Elbow of a welding robot, 1,500 a year. Datum: elbow axis along y; x toward the torch, z up.

- Elbow reducer: seat y = 44, spigot 124 x 18 mm, sixteen M6 on 135 mm. Motor: seat y = −8, pilot 95 mm, four M8 on 130 mm.
- Forearm roll axis: along x at z = 200. Reducer seat x = 256, spigot 90 x 26 mm, eight M4 on 101 mm. Shaft bearing 65 x 7 mm from x = 126; grease seal 68 x 8 mm from x = 214.
- Roll motor: 60 mm square, at y = −101.5, z = 200, plate on x = 126; belt cover closes at x = 108.
- Terminal block: seat y = 66, M4 at (149, 201), (227, 201); cover closes at y = 124. Three leads run from it to the elbow motor's side.
- Wire feeder, 6 kg: x = −80, M8 at y 2, 20 and z −6, 44.
- Stop buffers: (−14, 60, −93) facing back, (96, 60, 0) facing up.

Peak torque: 410 Nm elbow, 98 Nm roll. Dust, splashes.

Two drives at right angles, a belt case and a wiring box must keep their places to each other, so one casting holds them all. The shoulder lifts this weight, which speaks for aluminium A356. It is sand cast, because the hollow neck and box need cores, and milled on its seats.

A slanted neck, 78 mm thick with 8 mm side walls, joins the elbow drive to a 124 mm barrel for the roll drive. The neck is hollow: leads pass from the terminal box down to a 40 mm window on the motor's side.

Inside the barrel a wall carries the grease seal between gear and belt. The reducer's recess leaves 6 mm of wall at the barrel's end.

The belt case has 5 mm side walls and a milled 64 mm window for the roll motor, with a rebate for a gasket.

At peak torque a buffer pushes with 410 / 0.093 = 4.4 kN, so its lug is 28 mm thick.

The model, in FreeCAD:

```python
"""Elbow housing."""

import math

import FreeCAD as App
import Part
from FreeCAD import Vector

ELBOW_RISE = 200
STOCK = 3  # left on faces that are machined
ELBOW_MOTOR, ELBOW_FACE, NECK_SIDE, ELBOW_REAR = -8, 44, -42, -80
BARREL_D, BARREL_END, J4_SEAT = 124, 272, 256
BELT_CASE = 108
J4_MOTOR_FACE = 126
JUNCTION_FACE = 124
GASKET = 1.2
J4_OFFSET = 101.5
EASY = 0.01
M = {3: 0.5, 4: 0.7, 5: 0.8, 6: 1, 8: 1.25}  # thread pitches
WAYS = {"+X": (1, 0, 0), "-X": (-1, 0, 0), "+Y": (0, 1, 0), "-Y": (0, -1, 0), "+Z": (0, 0, 1), "-Z": (0, 0, -1)}


class Hub(tuple):
    """A circle (u, v, r) that an outline wraps round."""


def facing(up, point=(0, 0, 0), offset=0.0):
    """The placement at a point that looks along up."""
    x_dir = Vector(0, 1, 0) if up[1] == "X" else Vector(1, 0, 0)
    z_dir = Vector(*WAYS[up])
    return App.Placement(Vector(*point) + z_dir * offset, App.Rotation(x_dir, z_dir.cross(x_dir), z_dir, "ZXY"))


def across(axis, at):
    """The sketch plane across an axis: (y, z) across X, (x, z) across Y, (x, y) across Z."""
    return {"X": facing("+X", (at, 0, 0)), "Y": facing("-Y", (0, at, 0)), "Z": facing("+Z", (0, 0, at))}[axis]


def spots(axis, at, points):
    """Sketch points as places in the piece."""
    return [across(axis, at).multVec(Vector(u, v, 0)) for u, v in points]


def at_angles(d, angles, centre=(0, 0)):
    return [(centre[0] + d / 2 * math.cos(math.radians(a)), centre[1] + d / 2 * math.sin(math.radians(a))) for a in angles]


def circle_of(d, count, start=0.0, centre=(0, 0)):
    return at_angles(d, [start + 360 * k / count for k in range(count)], centre)


def grid(us, vs):
    return [(u, v) for u in us for v in vs]


def tangent_arc(start, way, end):
    """The arc that leaves start along way and arrives at end."""
    chord = end - start
    turn = math.atan2(way.x * chord.y - way.y * chord.x, way.dot(chord))
    middle = (start + end) * 0.5 + Vector(chord.y, -chord.x, 0) * (math.tan(turn / 2) / 2)
    return Part.Arc(start, middle, end).toShape()


def outline(*nodes):
    """A face of lines and tangent arcs, anticlockwise through corners (u, v, radius) and round Hubs."""
    def tangent(a, b):
        span = b[0] - a[0]
        lean = math.asin((b[1] - a[1]) / span.Length)
        way = App.Rotation(Vector(0, 0, 1), -math.degrees(lean)).multVec(span * (1 / span.Length))
        right = Vector(way.y, -way.x, 0)
        return a[0] + right * a[1], b[0] + right * b[1], way

    rings = [(Vector(n[0], n[1], 0), n[2] if isinstance(n, Hub) else 0) for n in nodes]
    runs = [tangent(a, b) for a, b in zip(rings, rings[1:] + rings[:1])]
    bends = []
    for k, node in enumerate(nodes):
        (_, start, way), (end, _, onward) = runs[k - 1], runs[k]
        if not isinstance(node, Hub) and len(node) == 3:
            leg = node[2] * math.tan(way.getAngle(onward) / 2)
            start, end = start - way * leg, end + onward * leg
        bends.append((start, way, end))
    edges = []
    for (start, way, end), (onto, onward, _) in zip(bends, bends[1:] + bends[:1]):
        if (end - start).Length > 1e-6:
            edges.append(tangent_arc(start, way, end))
        if (onto - end).dot(onward) <= 0:
            raise ValueError(f"two radii overlap near {tuple(end)}")
        edges.append(Part.LineSegment(end, onto).toShape())
    return Part.Face(Part.Wire(edges))


def inset(face, by):
    return face.makeOffset2D(-by)


def oblong(us, vs, r=0.0):
    return outline(*[(u, v, r) for u, v in ((us[0], vs[0]), (us[1], vs[0]), (us[1], vs[1]), (us[0], vs[1]))])


def slab(axis, sketch, start, end):
    """Extrudes a sketch along an axis."""
    return sketch.transformed(across(axis, start).toMatrix()).extrude(Vector(*WAYS["+" + axis]) * (end - start))


def cylinder(d, height, place):
    shape = Part.makeCylinder(d / 2, height)
    shape.Placement = place
    return shape


def rods(axis, centres, d, start, end):
    """Round bosses or holes along an axis."""
    return [cylinder(d, abs(end - start), facing("+" + axis, p)) for p in spots(axis, min(start, end), centres)]


CENTRE = [(0, 0)]


def seat(name, up, floor, points, d, height):
    """A round face or flat-bottomed bore."""
    return "seat", name, up, floor, points, d, height


def flat(name, up, floor, us, vs, height, r=11):
    """A rectangular face or pocket."""
    return "flat", name, up, floor, (us, vs), r, height


def drilled(name, up, mouth, points, d, depth):
    return "drill", name, up, mouth, points, d, depth


def reamed(name, up, mouth, points, d, depth):
    return "ream", name, up, mouth, points, d, depth


def tapped(name, up, mouth, points, size, depth):
    """Full thread to depth; the core hole goes three pitches further."""
    return "tap", name, up, mouth, points, size, depth


def lead_in(name, up, mouth, points, d, size=1.0):
    """The chamfer at the mouth of a bore."""
    return "lead", name, up, mouth, points, d, size


def ring_seat(name, up, face, points, bore, cord):
    """A recess in which the mating face squeezes an O-ring by a fifth."""
    return seat(name, up, face - int(up[0] + "1") * 0.8 * cord, points, round(bore + 2.6 * cord, 1), 0.8 * cord)


def machine(piece, cuts):
    """Takes the machined features off the piece."""
    for kind, _, up, at, points, size, depth in cuts:
        axis, sign = up[1], int(up[0] + "1")
        if kind == "seat":
            tools = rods(axis, points, size, at, at + sign * depth)
        elif kind == "flat":
            tools = [slab(axis, oblong(*points, size), at, at + sign * depth)]
        elif kind == "lead":
            tools = []
            for p in spots(axis, at, points):
                cone = Part.makeCone(size / 2 - 0.5, size / 2 + depth, depth + 0.5)
                cone.Placement = facing(up, p, -depth - 0.5)
                tools.append(cone)
        else:
            places = spots(axis, at, points)
            tools = [cylinder(size, depth, facing(up, p, -depth)) for p in places]
            if kind == "tap":
                pitch = M[size]
                tools += [cylinder(tap_drill(size), 3 * pitch, facing(up, p, -depth - 3 * pitch)) for p in places]
        piece = piece.cut(tools)
    return piece


def tap_drill(size):
    return round(size - M[size] + 0.01, 1)


J4_CENTRE = [(0, ELBOW_RISE)]
J4_MOTOR = [(-J4_OFFSET, ELBOW_RISE)]
BULKHEAD_D = 16
J3_LUG_FACE = 75
J3_STOPS = [(-14, 60, -93), (96, 60, 0)]
ZERO_PIN = 6
J3_ZERO = [(7, -84)]
J4_ZERO = [(0, -BARREL_D / 2)]
J3_VENT = [(25, 17)]
J3_VENT_Z = -71
ELBOW_CLAMP = (134, 87, 156)
RETAINER_SCREWS = circle_of(74, 3, 60)
JUNCTION_SCREWS = [(245, 222), (245, 180), (185, 124), (117, 205), (155, 259), (200, 259)]
BELT_SCREWS = [(y, ELBOW_RISE + z) for y, z in ((48, 0), (-45, 47), (-45, -47), (-147, 0))]
J4_SLOTS = [(0, 39), (0, -39), (40, 0)]
BRACKET_SCREWS = grid((2, 20), (-6, 44))
SERVO_J3 = {"pilot_d": 95, "circle": 130}
UNIT_J3 = {"spigot_d": 124, "circle": 135, "screws": 16}
UNIT_J4 = {"spigot_d": 90, "circle": 101, "screws": 8}


def motor_screws(servo, centre=(0, 0)):
    return circle_of(servo["circle"], 4, 45, centre)


def case_screws(unit, centre=(0, 0)):
    return circle_of(unit["circle"], unit["screws"], 180 / unit["screws"], centre)


def about(centre, points):
    return [(centre[0] + u, centre[1] + v) for u, v in points]


def square(centre, width):
    """The two ranges of a square about a centre."""
    return [(c - width / 2, c + width / 2) for c in centre]


NECK = [Hub((0, 0, 77)), (258, 142, 30), (258, ELBOW_RISE), (160, ELBOW_RISE), (124, 92, 60)]
JUNCTION = [(110, 266, 34), (110, 122, 34), (252, 112, 50), (252, 266, 44)]
BELT_CASE_OUTLINE = [Hub((0, ELBOW_RISE, 55)), (-154, ELBOW_RISE + 52, 35), (-154, ELBOW_RISE - 52, 35)]
NECK_WINDOW, NECK_WINDOW_D = [(98, 52)], 40
TERMINALS_AT = (181, 201)
TERMINALS_FACE = 66
TERMINAL_SCREWS = [(-32, 0), (46, 0)]
PANEL_SOCKETS = [(106, 222), (106, 180)]
JUNCTION_REAR = JUNCTION[0][0]
JUNCTION_WALL = 6
J4_WINDOW, J4_WINDOW_R, J4_REBATE, J4_PLATE, J4_PLATE_R = 64, 6, 3, ((-37.5, 48), (-45, 45)), 16
J4_WALL = (208, 222)
J4_SEAL = (55, 68, 8)
J4_GREASE = [(226, -5)]
BARREL_PAD, CLIP_SCREW = ELBOW_RISE + 68, [(182, -5)]
DRIVER_HOLE, DRIVER_PAD = [(115, 0)], ELBOW_RISE + 58  # over the set screw of the J4 pulley


def barrel_pad():
    """The pad on the barrel, with 10 degrees of draft."""
    height = 14
    draft = height * math.tan(math.radians(10))
    foot = oblong((165, 235), (-26, 16), 10).OuterWire
    top = oblong((165 + draft, 235 - draft), (-26 + draft, 16 - draft), 10 - draft).OuterWire
    foot.translate(Vector(0, 0, ELBOW_RISE + 54))
    top.translate(Vector(0, 0, ELBOW_RISE + 54 + height))
    return Part.makeLoft([foot, top], True, True)


def elbow_casting():
    # hollow neck and junction box
    wiring = slab("Y", outline((74, -8, 8), (230, 140, 8), (230, 156, 4), (160, 156, 4), (124, 84, 30), (74, 76, 8)), NECK_SIDE + 8, ELBOW_FACE - 16)
    wiring = wiring.fuse(slab("Y", inset(outline(*JUNCTION), JUNCTION_WALL), 16, JUNCTION_FACE + STOCK))
    wiring = wiring.fuse(rods("Y", NECK_WINDOW, NECK_WINDOW_D, NECK_SIDE - 1, 0)).removeSplitter()
    wiring = wiring.cut(rods("X", J4_CENTRE, 116, 100, 280))
    for x, z in JUNCTION_SCREWS:  # the lowest boss stops short of the throat
        wiring = wiring.cut(rods("Y", [(x, z)], 14, 0 if z > 150 else 100, 140))
    wiring = wiring.cut(rods("Y", [ELBOW_CLAMP[::2]], 18, 0, ELBOW_CLAMP[1] + STOCK))
    wiring = wiring.cut(rods("Y", about(TERMINALS_AT, TERMINAL_SCREWS), 14, 0, TERMINALS_FACE + STOCK))

    belt_room = slab("X", inset(outline(*BELT_CASE_OUTLINE), 5), BELT_CASE - STOCK, J4_MOTOR_FACE - 2)
    belt_room = belt_room.cut(rods("X", BELT_SCREWS, 12, 90, 140))

    elbow = slab("Y", outline(*NECK), NECK_SIDE, ELBOW_FACE - 8)
    rims = [e for e in elbow.Edges if e.BoundBox.YLength < 1 and e.CenterOfMass.z < ELBOW_RISE - 1]
    elbow = elbow.makeFillet(17, rims)
    elbow = elbow.fuse(rods("X", J4_CENTRE, BARREL_D, J4_MOTOR_FACE + 4, BARREL_END + STOCK)).removeSplitter()
    # the seam between neck and barrel
    seam = [e for e in elbow.Edges if e.CenterOfMass.z < 180
            and all(abs(math.hypot(v.Y, v.Z - ELBOW_RISE) - BARREL_D / 2) < 0.01 for v in e.Vertexes)]
    elbow = elbow.makeFillet(8, seam)

    for body in (
        slab("Y", outline(*JUNCTION), 10, JUNCTION_FACE + STOCK),
        rods("Y", CENTRE, 150, 0, ELBOW_FACE + STOCK),
        slab("X", outline(*BELT_CASE_OUTLINE), BELT_CASE - STOCK, J4_MOTOR_FACE + 12),
        slab("Y", oblong((ELBOW_REAR - STOCK, -40), (-22, 60), 6), ELBOW_MOTOR + 1, ELBOW_FACE - 6),  # pad for the feeder
        slab("X", outline((20, -112, 4), (J3_LUG_FACE, -112, 4), (J3_LUG_FACE, -78, 2), (42, -78), (42, -62), (20, -62)), J3_STOPS[0][0] - STOCK, 14),  # stop lugs
        slab("Y", oblong((J3_STOPS[1][0] - 16, J3_STOPS[1][0] + 16), (-24, J3_STOPS[1][2]), 2), 0, J3_LUG_FACE),
        barrel_pad(),
        slab("Z", oblong((BELT_CASE - STOCK, J4_MOTOR_FACE + 8), (-9, 12)), ELBOW_RISE + 50, DRIVER_PAD),
    ):
        elbow = elbow.fuse(body)
    elbow = elbow.removeSplitter()

    for hollow in (
        slab("Y", oblong((-120, 62), (-120, 62), 14), -60, ELBOW_MOTOR - STOCK),
        rods("Y", CENTRE, UNIT_J3["spigot_d"] - 2 * STOCK, 28, ELBOW_FACE + STOCK),
        rods("Y", CENTRE, 102, 8, 28),
        rods("Y", CENTRE, 44, -20, 8),
        rods("X", J4_CENTRE, 84, J4_MOTOR_FACE + 14, J4_WALL[0]),
        rods("X", J4_CENTRE, 104, J4_MOTOR_FACE + 18, J4_WALL[0]),
        rods("X", J4_CENTRE, UNIT_J4["spigot_d"] - 2 * STOCK, J4_WALL[1] + STOCK, 280),
        rods("X", J4_CENTRE, 106, J4_SEAT + STOCK, 280),
        rods("X", J4_CENTRE, 59, 100, 280),
        slab("X", oblong(*square(J4_MOTOR[0], J4_WINDOW - 2 * STOCK), J4_WINDOW_R), 110, 145),
        wiring,
        belt_room,
    ):
        elbow = elbow.cut(hollow)
    return elbow


ELBOW_HOLES = [
    tapped("J3 grease vent", "-Z", J3_VENT_Z - 4, J3_VENT, 6, 33),
    tapped("rear buffer", "-Z", -24, [J3_STOPS[1][:2]], 8, 24),
    tapped("J4 grease inlet", "+Z", BARREL_PAD, J4_GREASE, 6, 10),
    drilled("J4 grease inlet", "+Z", BARREL_PAD, J4_GREASE, 4, 25),
    tapped("lead clip", "+Z", BARREL_PAD, CLIP_SCREW, 5, 9),
    tapped("way for the driver", "+Z", DRIVER_PAD, DRIVER_HOLE, 8, 9),
    drilled("panel sockets", "-X", JUNCTION_REAR, PANEL_SOCKETS, BULKHEAD_D + 0.5, JUNCTION_WALL),
]
ELBOW_CUTS = [
    seat("J3 reducer face", "+Y", ELBOW_FACE, CENTRE, 152, STOCK),
    seat("J3 reducer spigot", "+Y", ELBOW_FACE - 19, CENTRE, UNIT_J3["spigot_d"], 19),
    flat("junction box rim", "+Y", JUNCTION_FACE, (100, 262), (102, 276), STOCK),
    seat("terminal bosses", "+Y", TERMINALS_FACE, about(TERMINALS_AT, TERMINAL_SCREWS), 15, STOCK),
    seat("clamp boss", "+Y", ELBOW_CLAMP[1], [ELBOW_CLAMP[::2]], 20, STOCK),
    lead_in("J3 reducer spigot", "+Y", ELBOW_FACE, CENTRE, UNIT_J3["spigot_d"]),
    tapped("harness clamp", "+Y", ELBOW_CLAMP[1], [ELBOW_CLAMP[::2]], 6, 10),
    tapped("J3 case screws", "+Y", ELBOW_FACE, case_screws(UNIT_J3), 6, 17),
    tapped("terminal screws", "+Y", TERMINALS_FACE, about(TERMINALS_AT, TERMINAL_SCREWS), 4, 8),
    tapped("junction cover screws", "+Y", JUNCTION_FACE, JUNCTION_SCREWS, 4, 10),
    reamed("J3 zero pin", "+Y", J3_LUG_FACE, J3_ZERO, ZERO_PIN, 7),
    flat("J3 motor face", "-Y", ELBOW_MOTOR, (-90, 60), (-90, 60), STOCK, 14),
    seat("J3 motor pilot", "-Y", ELBOW_MOTOR + 5, CENTRE, SERVO_J3["pilot_d"], 5),
    ring_seat("J3 motor O-ring", "-Y", ELBOW_MOTOR, CENTRE, SERVO_J3["pilot_d"], 2),
    lead_in("J3 motor pilot", "-Y", ELBOW_MOTOR + 1.6, CENTRE, SERVO_J3["pilot_d"], 0.4),
    tapped("J3 motor screws", "-Y", ELBOW_MOTOR, motor_screws(SERVO_J3), 8, 15),
    seat("barrel end", "+X", BARREL_END, J4_CENTRE, BARREL_D + 4, STOCK),
    seat("J4 reducer face", "+X", J4_SEAT, J4_CENTRE, 112, BARREL_END - J4_SEAT),
    seat("J4 reducer spigot", "+X", J4_WALL[1], J4_CENTRE, UNIT_J4["spigot_d"], J4_SEAT - J4_WALL[1]),
    seat("J4 grease seal", "+X", J4_WALL[1] - J4_SEAL[2], J4_CENTRE, *J4_SEAL[1:]),
    seat("J4 zero notch", "+X", BARREL_END - 8, about(*J4_CENTRE, J4_ZERO), ZERO_PIN, 8),
    lead_in("J4 reducer spigot", "+X", J4_SEAT, J4_CENTRE, UNIT_J4["spigot_d"]),
    lead_in("J4 grease seal", "+X", J4_WALL[1], J4_CENTRE, J4_SEAL[1], 0.8),
    tapped("J4 case screws", "+X", J4_SEAT, case_screws(UNIT_J4, J4_CENTRE[0]), 4, 12),
    flat("belt case rim", "-X", BELT_CASE, (-164, 65), (ELBOW_RISE - 62, ELBOW_RISE + 62), STOCK),
    flat("motor plate seat", "-X", J4_MOTOR_FACE, (J4_PLATE[0][0] - 2 - J4_OFFSET, J4_PLATE[0][1] + 2 - J4_OFFSET), (ELBOW_RISE - 46, ELBOW_RISE + 46), J4_MOTOR_FACE - BELT_CASE, J4_PLATE_R + 1),
    flat("rebate for the gasket", "-X", J4_MOTOR_FACE + GASKET, *square(J4_MOTOR[0], J4_WINDOW + 2 * J4_REBATE), GASKET, J4_WINDOW_R + J4_REBATE),
    flat("motor window", "-X", J4_MOTOR_FACE + 13, *square(J4_MOTOR[0], J4_WINDOW), 13 - GASKET, J4_WINDOW_R),
    seat("bearing retainer", "-X", J4_MOTOR_FACE, J4_CENTRE, 83, 2),
    seat("J4 shaft bearing", "-X", J4_MOTOR_FACE + 7, J4_CENTRE, 65 + EASY, 7),
    flat("feeder pad", "-X", ELBOW_REAR, (-16, 48), (-30, 68), STOCK),
    flat("buffer face", "-X", J3_STOPS[0][0], (43, 85), (-122, -76), STOCK),
    lead_in("J4 shaft bearing", "-X", J4_MOTOR_FACE, J4_CENTRE, 65, 0.5),
    tapped("retainer screws", "-X", J4_MOTOR_FACE, about(*J4_CENTRE, RETAINER_SCREWS), 3, 8),
    tapped("belt cover screws", "-X", BELT_CASE, BELT_SCREWS, 4, 10),
    tapped("motor plate screws", "-X", J4_MOTOR_FACE, about(J4_MOTOR[0], J4_SLOTS[:2]), 4, 12),
    tapped("motor plate screw in the barrel", "-X", J4_MOTOR_FACE, about(J4_MOTOR[0], J4_SLOTS[2:]), 4, 12),
    tapped("feeder bracket screws", "-X", ELBOW_REAR, BRACKET_SCREWS, 8, 14),
    tapped("forward buffer", "-X", J3_STOPS[0][0], [J3_STOPS[0][1:]], 8, 16),
]
casting = elbow_casting()
cuts = ELBOW_HOLES + ELBOW_CUTS

result = machine(casting, cuts).removeSplitter()
Part.show(result)
```
